- One of two opposite walls in a welded stand that carries an industrial robot.
- Datum: the stand's centre, on the top face of its foot plate.
- The wall stands on the foot plate and carries a 610 × 610 mm top plate, whose underside is 432 mm up.
- Two end walls of 12 mm plate butt on its inner face, 278 mm from the centre. Their outer faces lie 278 mm to either side.
- Braces are welded to its outer face later and cut to suit.
- At the top: 13 kN of weight, 22 kN m of tilting in any direction, and 23 kN m of twist when the robot runs into its end stop.
- Dry press hall, wet wiping. The whole stand is painted after welding.
- 6,000 a year.

This wall takes load in its own plane and needs no openings, so it is a plain rectangle of S235, laser cut, 580 × 432 mm. The height is the gap between foot and top plate.

The width comes from the welds. At 580 mm the wall runs 12 mm past each end wall, which leaves a ledge for a fillet on the outside of the corner. It also stays 15 mm inside the top plate's edge, where the upper fillet lies.

I take 12 mm plate, the same as the end walls. If the two side walls carried all the tilting alone, each would see 22 / 0.568 = 39 kN, or about 6 MPa over 580 × 12 mm. Tilted along its own plane, each would take 11 kN m, or 16 MPa. Strength is no issue. The thickness serves stiffness and gives equal plates at the corner welds.

The model, in FreeCAD:

```python
"""Riser side, drawn flat: X runs along the wall from its middle, Y up from the foot plate, and Z inward from the outer face, which stands 290 mm from the stand's centre."""

import FreeCAD as App
import Part
from FreeCAD import Vector

STOCK = 2

RISER_HEIGHT = 500
FLOOR_T = 20
RISER_FOOT_T = 25
FOOT_Z = FLOOR_T + RISER_FOOT_T
RISER_X = 290
RISER_WALL = 12
RISER_TOP_T = 25 - STOCK
WALL_HEIGHT = RISER_HEIGHT - FOOT_Z - RISER_TOP_T

plate = Part.makeBox(2 * RISER_X, WALL_HEIGHT, RISER_WALL, Vector(-RISER_X, 0, 0))

result = plate
Part.show(result)
```
